Four small relief valves in an aluminium hydraulic block each need a seat. Each product uses four, so 12,000 a year.

The seat sits in a 4 mm bore that is 4.5 mm deep. Below that is a 3.8 mm step, 0.5 mm high, which in two places holds the thin rim of a restrictor that the seat must trap. A 2.5 mm gallery feeds oil from there.

From above, a hardened poppet with a 60 degree cone closes the seat. Its spring presses with 32.5 N where the valve should open at 184 bar, and with 36.5 N where it should open at 207. Line pressure, 210 bar at most, tries to push the seat out towards the poppet, and only the bore can hold it. The opening pressure should stay put over years of hot and cold mineral oil.

Spring force over pressure fixes the hole: 32.5 N / 18.4 MPa = 1.77 mm², a 1.5 mm bore. The stronger spring gives 207 bar on the same hole, so one seat serves all four valves.

The cone closes on the hole's edge, and any wear there widens the sealing circle and lowers the setting. I therefore turn and drill the seat in 42CrMo4, harden it, and grind its top face to leave the edge sharp.

Pressure pushes it outward with 21 × 12.6 = 264 N. The outside is ground to 4.03 mm, 0.03 tight. Spread over about 51 mm² of contact, at a friction of 0.1, that force needs some 50 MPa of grip; a push-out test should confirm it.

The length is the bore's full 4.5 mm, so the seat reaches the step and traps the restrictor's rim. A small chamfer at the lower end leads it in.

The part in FreeCAD (millimetres):

```python
"""Relief seat."""

import FreeCAD as App
import Part
from FreeCAD import Vector

JET_D, INSERT_D, INSERT_L, INSERT_GRIP = 1.5, 4, 4.5, 0.03  # the seats


def solid(*profile):
    """Revolves (diameter, z) points about z, closed to the axis."""
    points = [(0, profile[0][1]), *profile, (0, profile[-1][1])]
    points = [Vector(d / 2, 0, z) for d, z in points]
    face = Part.Face(Part.makePolygon(points + points[:1]))
    return face.revolve(Vector(0, 0, 0), Vector(0, 0, 1), 360)


INSERT_OUTSIDE = [(INSERT_D - 0.3, -INSERT_L), (INSERT_D + INSERT_GRIP, 0.4 - INSERT_L), (INSERT_D + INSERT_GRIP, 0)]

part = solid(*INSERT_OUTSIDE)
part = part.cut(Part.makeCylinder(JET_D / 2, INSERT_L + 2, Vector(0, 0, -INSERT_L - 1)))

result = part
Part.show(result)
```
